A sprung lid closes an outdoor socket, 20,000 a year; sizes run from the socket's centre on the wall, Y up, Z outward. It turns on a 2.5 mm pin at Y 29.5, Z 10.5, between cheeks 35.6 mm apart, and covers a flange 60.3 x 65 mm (Y −29.5 to 35.5) and 5 mm thick, whose sides rise from Z 5 at Y −8.5 to Z 9.9 at Y 25.7. Shut, it stays within 18 mm of the wall. It holds a silicone seal, foot 4.7 x 2.2 mm, on an oval of 40.8 x 33.8 mm, with its back 3.5 mm above a collar rim at Z 10.5. A ledge with its crest at Y −27.4, Z 4.1, in a notch 36 mm wide, must keep it shut yet release below 40 N at the lower edge. A sprung rib, 5 mm wide from X −9.65, with its crest 3.5 mm behind the pin's axis, must hold it at 82°. A coil 4 mm across sits on the pin at X −17 to −11. One of its legs bears on a post on the flange, from the cheek to X −15.7, Y 26 to 27.5 and up to Z 7, which the lid must clear as it opens.

The latch has to bend, so the lid is moulded in PA6, with slides for the lip and bumps, core pins drawn sideways for the bore and a lifter for the hook.

The crown is 2 mm thick and reaches Z 16. A lip at the lower edge gives a finger hold. The tab below it carries a 0.8 mm hook whose face lies 42° to the pull. Between its ends the tab is thinned to 1.2 mm, so that a pull on the lip bows it until the hook slides off the ledge.

A groove 4.2 mm wide and 3 mm deep grips the seal's 4.7 mm foot. Its outer wall runs on down to Z 7.5, outside the collar, as a splash guard.

The tail curls round the pin with a 2.7 mm bore and a bay for the coil. One knuckle has two bumps 46° apart, reaching 4.65 mm from the axis. The rib drops between them at 82°, and their rounded crests let a finger push the lid past.

The part in CadQuery (millimetres):

```python
"""Lid."""

from functools import cache
from math import cos, radians, sin, sqrt, tan
import cadquery as cq

WIDTH, HEIGHT, DEPTH = 60.3, 68, 16
TOP, BOTTOM, FLANGE = 35.5, -29.5, 5
WALL, DRAFT, LEAN, PLAY = 2, 1, 20, 0.2
SLOPE = tan(radians(DRAFT))
FLANGE_TAPER, TOP_R, BOTTOM_R, TOP_ARCH = 0.15, 10.5, 11.5, 0.8
BROW = [(7.5, 35.1, 10), (10, 34.6, 9.3), (12, 33.6, 8), (14, 31.2, 6), (16.5, 26, 4)]  # z, upper edge, corner radius
FLAT_X, FLAT_Y, FLAT_R = 22, 20, 12  # the flat middle of the lid
LIP_X, LIP_Y, LIP_Z, LIP_ROOT_X, LIP_ROOT_Y = 23.3, TOP - HEIGHT, 13.3, 26, -17
PIN_Y = 29.5
PIN_Z = 10.5
PIN_D = 2.5
CHEEK_X = 17.8
SHOULDER_Y = 25.1
SHOULDER_R = 1.2
RAMP_Z = 9.9
RAMP_END = -8.5
TAIL_X, TAIL_R, TAIL_Z = CHEEK_X - PLAY, 4.3, 7.5
NOTCH_X, NOTCH_Y = -15.3, 31
GATE_Y, GATE_PAD = PIN_Y + TAIL_R + PLAY, (3, 1.2)  # a flat for the gate on the lid's tail
HELD = 82
RELIEF = [(TAIL_X, 6.3), (22, 6), (25, 5.6), (26.8, 5.2), (27.6, 4.1)]  # x, radius that clears the cheek
KNUCKLE_X, KNUCKLE_W, KNUCKLE_R = -10.3, 6.3, 3
SPRING_BAY = 2.25
RIB_R = 1
RIB_REACH = 4.5
BUMP_R, BUMP_H, BUMP_PITCH, CREST_R, FLANKS = 1.5, 0.35, 46, 0.7, (-35, 55)  # the flanks between the bumps, from the radius
SAG = 1  # degrees by which the bumps lead, as the open lid sinks in the play of its pin
CAM_ANGLE = radians(HELD + SAG - 90)
SKIRT_Y, SKIRT_Z = BOTTOM + FLANGE_TAPER + PLAY * tan(radians(LEAN)), FLANGE + PLAY
TAB_Y, TAB_END, HOOK, HOOK_Z, HOOK_SLOPE = SKIRT_Y + WALL, 1, 0.8, 3, tan(radians(48))
TAB_T, TAB_X, LIFTER_Z = 1.2, 16, TAIL_Z - PLAY  # between its ends the tab is thinned from inside, and the skirt over it too
SKIRT_T = 1.6
OVAL = (14, 7)
COLLAR_R = 13.4
CEILING = DEPTH - WALL
GROOVE_W, GROOVE_H, RING_T, RING_Z = 4.2, 3, 1.2, 7.5


def polar(radius, angle):
    return cq.Vector(radius * cos(radians(angle)), radius * sin(radians(angle)), 0)


def smooth_loft(sections):
    """A smooth solid through the outlines of the sections."""
    wires = [section.faces().val().outerWire() for section in sections]
    return cq.Workplane(obj=cq.Solid.makeLoft(wires))


def outline(inset=0, top=None, top_r=None):
    """The flange's outline, drawn in by inset."""
    top, bottom, side = top or TOP - inset, BOTTOM + inset, WIDTH / 2 - inset
    left, right = (-side, top - TOP_ARCH), (side, top - TOP_ARCH)
    return (
        cq.Sketch()
        .segment(left, (-side, bottom))
        .segment((-side, bottom), (side, bottom))
        .segment((side, bottom), right)
        .arc(right, (0.0, top), left)
        .assemble()
        .vertices(">Y")
        .fillet(top_r or TOP_R - inset)
        .reset()
        .vertices("<Y")
        .fillet(BOTTOM_R - inset)
        .reset()
    )


def seam_line(shoulder, lift):
    """The seam between base and lid, seen from the side, from the latch up to the cheek."""
    return [(-HEIGHT, FLANGE + lift), (RAMP_END, FLANGE + lift), (shoulder, RAMP_Z + lift)]


def lid_side(shoulder, lift, radius):
    """All that lies on the lid's side of the seam."""
    seam = seam_line(shoulder, lift)
    return (
        cq.Sketch()
        .polygon([*seam, (shoulder + DEPTH * SLOPE, RAMP_Z + DEPTH), (-HEIGHT, RAMP_Z + DEPTH), seam[0]])
        .vertices(cq.selectors.NearestToPointSelector((shoulder, RAMP_Z, 0)))
        .fillet(radius)
        .reset()
    )


def oval(radius):
    return cq.Sketch().rect(OVAL[0] + 2 * radius, OVAL[1] + 2 * radius).vertices().fillet(radius).reset()


def oval_wall(radius, thickness, z, height):
    """An oval wall with its root at z, which thins toward its rim."""
    outer, inner, thinning = radius + thickness / 2, radius - thickness / 2, abs(height) * SLOPE
    rim = cq.Location((0, 0, height))
    wall = cq.Workplane(origin=(0, 0, z)).placeSketch(oval(outer), oval(outer - thinning).moved(rim)).loft()
    core = cq.Workplane(origin=(0, 0, z)).placeSketch(oval(inner), oval(inner + thinning).moved(rim)).loft()
    return wall.cut(core)


def drafted_box(x, y, z, width, length, height):
    """A box on its low corner, which widens by the draft toward its top."""
    spread = 2 * height * SLOPE
    return (
        cq.Workplane(origin=(x + width / 2, y + length / 2, z))
        .rect(width, length)
        .workplane(offset=height)
        .rect(width + spread, length + spread)
        .loft()
    )


def shared_edges(faces, others):
    """The edges where one group of faces meets another."""
    borders = [edge for face in others for edge in face.Edges()]
    return [edge for face in faces for edge in face.Edges() if any(edge.isSame(border) for border in borders)]


@cache
def crown():
    """The lid's face: flat in the middle, falling away most toward the hinge."""
    sections = []
    for step in (0, 0.4, 0.8, 1.3, 2.4):
        upper, lower, top, bottom = FLAT_X + 4.5 * step, FLAT_X + 8 * step, FLAT_Y + 11 * step, -FLAT_Y - 20 * step
        section = (
            cq.Sketch()
            .polygon([(-lower, bottom), (lower, bottom), (upper, top), (-upper, top), (-lower, bottom)])
            .vertices(">Y")
            .fillet(FLAT_R - 4 * step)
            .reset()
            .vertices("<Y")
            .fillet(FLAT_R)
            .reset()
        )
        sections.append(section.moved(cq.Location((0, 0, DEPTH - 2 * step**2))))
    return smooth_loft(sections)


def hull():
    """The outer form that the shut lid shares with the cheeks and ramps of the base."""
    root = LIP_ROOT_Y - LIP_Y
    plan = (
        cq.Sketch()
        .polygon([(-LIP_X, 0), (LIP_X, 0), (LIP_ROOT_X, root), (-LIP_ROOT_X, root), (-LIP_X, 0)])
        .vertices("<Y")
        .fillet(9)
        .reset()
        .faces()
        .val()
        .moved(cq.Location((0, LIP_Y, LIP_Z), (1, 0, 0), -6))
    )
    lip = (
        cq.Workplane(obj=cq.Solid.extrudeLinear(plan, cq.Vector(0, 0, 5)))
        .faces("<Z")
        .edges("not >Y")
        .fillet(1)
    )
    sections = [
        outline(FLANGE_TAPER + (z - FLANGE) * tan(radians(LEAN)), top, radius).moved(cq.Location((0, 0, z)))
        for z, top, radius in [(FLANGE, None, None), *BROW]
    ]
    form = smooth_loft(sections).union(lip).intersect(crown())

    faces = form.faces().vals()
    skirt = [face for face in faces if 0.3 < face.normalAt().z < 0.4]
    under_lip = max((face for face in faces if face.normalAt().z < -0.9), key=lambda face: face.Center().z)
    form = form.newObject(shared_edges(skirt, [under_lip])).fillet(1)

    faces = form.faces().vals()
    front = [face for face in faces if face.normalAt().z > 0.85]
    others = [face for face in faces if face.normalAt().z <= 0.85]
    return form.newObject(shared_edges(front, others)).fillet(0.5)


def hollow():
    """The room one wall inside the hull."""
    return (
        cq.Workplane(origin=(0, 0, FLANGE))
        .placeSketch(outline(FLANGE_TAPER + SKIRT_T))
        .extrude(DEPTH - FLANGE, taper=LEAN)
        .intersect(crown().translate((0, 0, -WALL)))
    )


room = hollow()
for x in (KNUCKLE_X, TAIL_X - KNUCKLE_W + PLAY):
    room = room.cut(
        drafted_box(x, PIN_Y - KNUCKLE_R, TAIL_Z, KNUCKLE_W, 2 * TAIL_R, DEPTH - TAIL_Z)
        .edges("<Z")
        .edges("<Y")
        .fillet(2.5)
    )
# The tail's inner wall, on which the spring's leg bears
room = room.cut(drafted_box(-WIDTH / 2, PIN_Y + SPRING_BAY, TAIL_Z, WIDTH, TAIL_R, DEPTH - TAIL_Z))
# Groove for the seal; its outer wall runs on round the collar as a splash guard
room = room.cut(oval_wall(COLLAR_R + (GROOVE_W + RING_T) / 2, RING_T, CEILING + 1, RING_Z - CEILING - 1))
groove_r = COLLAR_R - GROOVE_W / 2
room = room.cut(
    cq.Workplane(origin=(0, 0, CEILING))
    .placeSketch(oval(groove_r))
    .extrude(-GROOVE_H)
    .cut(cq.Workplane(origin=(0, 0, CEILING)).placeSketch(oval(groove_r - RING_T)).extrude(-GROOVE_H))
)

relief = (
    cq.Workplane("XY", origin=(0, PIN_Y, PIN_Z))
    .polyline([(TAIL_X, 0), (RELIEF[-1][0], 0), *RELIEF[::-1]])
    .close()
    .revolve(360, (0, 0, 0), (1, 0, 0))
    .mirror("YZ", union=True)
)
# The tail curls round the pin between the cheeks
drop = PIN_Z - TAIL_Z
half = sqrt(TAIL_R**2 - drop**2)
tail = (
    cq.Workplane("YZ", origin=(0, PIN_Y, PIN_Z))
    .moveTo(0, 2 * TAIL_R)
    .lineTo(-2 * TAIL_R, 2 * TAIL_R)
    .lineTo(-2 * TAIL_R, 0)
    .lineTo(-TAIL_R, 0)
    .threePointArc(polar(TAIL_R, 200), (-half, -drop))
    .lineTo(half, -drop)
    .threePointArc((TAIL_R, 0), (0, TAIL_R))
    .close()
    .extrude(TAIL_X, both=True)
)
lid = hull().intersect(
    cq.Workplane("YZ")
    .placeSketch(lid_side(SHOULDER_Y, PLAY, SHOULDER_R))
    .extrude(WIDTH, both=True)
    .cut(relief)
    .union(tail)
)
lid = lid.cut(room)
lid = lid.union(
    cq.Workplane(origin=(0, GATE_Y - 1, PIN_Z)).box(GATE_PAD[0], 1, GATE_PAD[1], centered=(True, False, True))
)

# Spring bay, notch over the spring's post, the two bumps, and the bore
lean = radians(5)
bay_x, bay_y = SPRING_BAY * cos(lean), SPRING_BAY * sin(lean)
lid = lid.cut(
    cq.Workplane("YZ", origin=(-TAIL_X, PIN_Y, PIN_Z))
    .moveTo(-bay_x, bay_y)
    .threePointArc((0, SPRING_BAY), (bay_x, bay_y))
    .lineTo(bay_x + TAIL_R * sin(lean), bay_y - TAIL_R * cos(lean))
    .lineTo(-bay_x - TAIL_R * sin(lean), bay_y - TAIL_R * cos(lean))
    .close()
    .extrude(TAIL_X + KNUCKLE_X)
)
lid = lid.cut(drafted_box(NOTCH_X - TAIL_R, NOTCH_Y, TAIL_Z, TAIL_R, TAIL_R, DEPTH))

knuckle = cq.Plane(origin=(KNUCKLE_X, PIN_Y, PIN_Z), xDir=(0, cos(CAM_ANGLE), sin(CAM_ANGLE)), normal=(1, 0, 0))
lid = lid.cut(
    cq.Workplane(knuckle)
    .workplane(offset=PLAY)
    .center(RIB_REACH, 0)
    .circle(2 * RIB_R)
    .extrude(KNUCKLE_W - 2 * PLAY)
)
cam = cq.Workplane(knuckle).circle(KNUCKLE_R - PLAY).extrude(KNUCKLE_W)
for angle in (-BUMP_PITCH / 2, BUMP_PITCH / 2):
    cam = cam.union(
        cq.Workplane(knuckle)
        .transformed(rotate=(0, 0, angle + 180))
        .center(-(TAIL_R + BUMP_H - BUMP_R), 0)
        .circle(BUMP_R)
        .extrude(KNUCKLE_W)
    )
low, high = FLANKS
start, end = polar(RIB_R, low - 90), polar(RIB_R, high + 90)
cam = cam.cut(
    cq.Workplane(knuckle)
    .center(RIB_REACH, 0)
    .polyline([start, start + polar(TAIL_R, low), end + polar(TAIL_R, high), end])
    .threePointArc(polar(-RIB_R, (low + high) / 2), start)
    .close()
    .extrude(KNUCKLE_W)
)
cam = cam.edges("|X").sort(lambda edge: knuckle.toLocalCoords(edge.Center()).x)[-2:].fillet(CREST_R)
lid = lid.union(cam)
lid = lid.cut(
    cq.Workplane("YZ", origin=(0, PIN_Y, PIN_Z)).circle((PIN_D + PLAY) / 2).extrude(TAIL_X, both=True)
)

# Tab with its hook
inner, root = SKIRT_Y + TAB_T, HOOK_Z + HOOK * HOOK_SLOPE
tab = (
    cq.Workplane("YZ")
    .polyline([
        (SKIRT_Y, SKIRT_Z), (SKIRT_Y + 0.1, TAB_END), (TAB_Y, TAB_END), (TAB_Y + HOOK, HOOK_Z - PLAY),
        (TAB_Y + HOOK, HOOK_Z), (TAB_Y, root), (TAB_Y, SKIRT_Z + WALL),
    ])
    .close()
    .extrude(TAIL_X, both=True)
    .faces("<Y")
    .edges("not >Z")
    .fillet(0.5)
)
lid = lid.union(tab)
lid = lid.cut(
    cq.Workplane("YZ")
    .polyline([
        (TAB_Y, root), (TAB_Y + 3, root), (TAB_Y + 3, CEILING),
        (inner + (CEILING - SKIRT_Z) * tan(radians(LEAN)), CEILING),
        (inner, SKIRT_Z), (inner, root + (TAB_Y - inner) * HOOK_SLOPE),
    ])
    .close()
    .extrude(TAB_X, both=True)
    .intersect(crown().translate((0, 0, -WALL)))
)
# A step fills the hook's shadow where the mould's lifter ends
lid = lid.union(
    cq.Workplane("YZ", origin=(0, TAB_Y + HOOK, LIFTER_Z))
    .polyline([(-TAB_T, 0), (0, 0), (0.1, 3.5)])
    .close()
    .extrude(TAIL_X, both=True)
)

result = lid
```
